Under a vehicle's chassis plate hangs a tray with the battery. Four of these pieces join the two. Take the piece's vertical axis and the tray's upper face as datum.

- The tray is 6 thick and has a 9 mm hole on the axis.
- The chassis plate's underside is 160 up; the plate is 20 thick, with a 9 mm hole on the axis.
- The battery's front plate, 5 thick, is bolted against two of the four pieces. It bears on a plane 15 from the axis, with a 9 mm hole 35 up.
- The battery slides past at right angles to that plane; its flank lies 20 from the axis.
- Tray, battery and skirt weigh about 70 kg; allow three times that for shocks, shared by four.
- 48 a year, all alike.

Each piece carries 70 x 9.81 x 3 / 4 = 515 N in tension, which is nothing for steel. The threads and the battery's bearing plane set its size.

Square bar 30 x 30 puts a flat face exactly 15 from the axis, and leaves 5 mm to the passing battery. It is S235, sawn to 160 and powder coated.

All three joints are M8, threaded 18 deep: one in each end, and one in the side at 35 up for the battery's front. The lower end's drilled hole stops about 21 up and the side hole begins at 31, so they don't meet. The side hole also stops about 9 short of the far face.

Only two pieces use the side thread. Drilling it in all four keeps one part and one jig.

The model, in build123d:

```python
"""Support. Heights count from the floor: the tray's upper face, the brief's datum, lies at z = 57."""

from build123d import *

PITCH = {3: 0.5, 4: 0.7, 5: 0.8, 6: 1, 8: 1.25, 10: 1.5, 12: 1.75, 20: 1.5}
TAP_DRILL = {3: 2.5, 4: 3.3, 5: 4.2, 6: 5, 8: 6.8, 10: 8.5, 12: 10.2, 20: 18.5}
SKIRT_Z = (20, 140)
SKIRT_RAIL_H = 31
CHASSIS_Z = (217, 237)
TRAY_T = 6
SUPPORT_W = 30
BATTERY_LOCK_Z = 92
DOWN = (Align.CENTER, Align.CENTER, Align.MAX)
ORIGIN = ((0, 0),)


def both(*values):
    return sorted({s * v for v in values for s in (-1, 1)})


def above(z):
    """A face that looks up, at height z."""
    return Pos(0, 0, z)


def below(z):
    """A face that looks down, at height z; its y runs the other way."""
    return Pos(0, 0, z) * Rot(180, 0, 0)


def facing(at, normal, x_dir):
    return Plane(origin=at, x_dir=x_dir, z_dir=normal).location


def block(xs, ys, zs, at=Location(), mode=Mode.ADD):
    with Locations(at * Pos(sum(xs) / 2, sum(ys) / 2, sum(zs) / 2)):
        Box(abs(xs[1] - xs[0]), abs(ys[1] - ys[0]), abs(zs[1] - zs[0]), mode=mode)


def drilled(face, spots, d, depth):
    with Locations(*[face * Pos(*spot) for spot in spots]):
        Cylinder(d / 2, depth, align=DOWN, mode=Mode.SUBTRACT)


def tapped(face, spots, m, depth):
    """Blind threads, with the tap drill's hole beyond them."""
    drilled(face, spots, m, depth)
    drilled(face, spots, TAP_DRILL[m], depth + 2.5 * PITCH[m])


TRAY_Z = SKIRT_Z[0] + SKIRT_RAIL_H

with BuildPart() as bar:
    block(both(SUPPORT_W / 2), both(SUPPORT_W / 2), (TRAY_Z + TRAY_T, CHASSIS_Z[0]))
    tapped(facing((SUPPORT_W / 2, 0, BATTERY_LOCK_Z), (1, 0, 0), (0, 1, 0)), ORIGIN, 8, 18)
    tapped(above(CHASSIS_Z[0]), ORIGIN, 8, 18)
    tapped(below(TRAY_Z + TRAY_T), ORIGIN, 8, 18)

result = bar.part
```
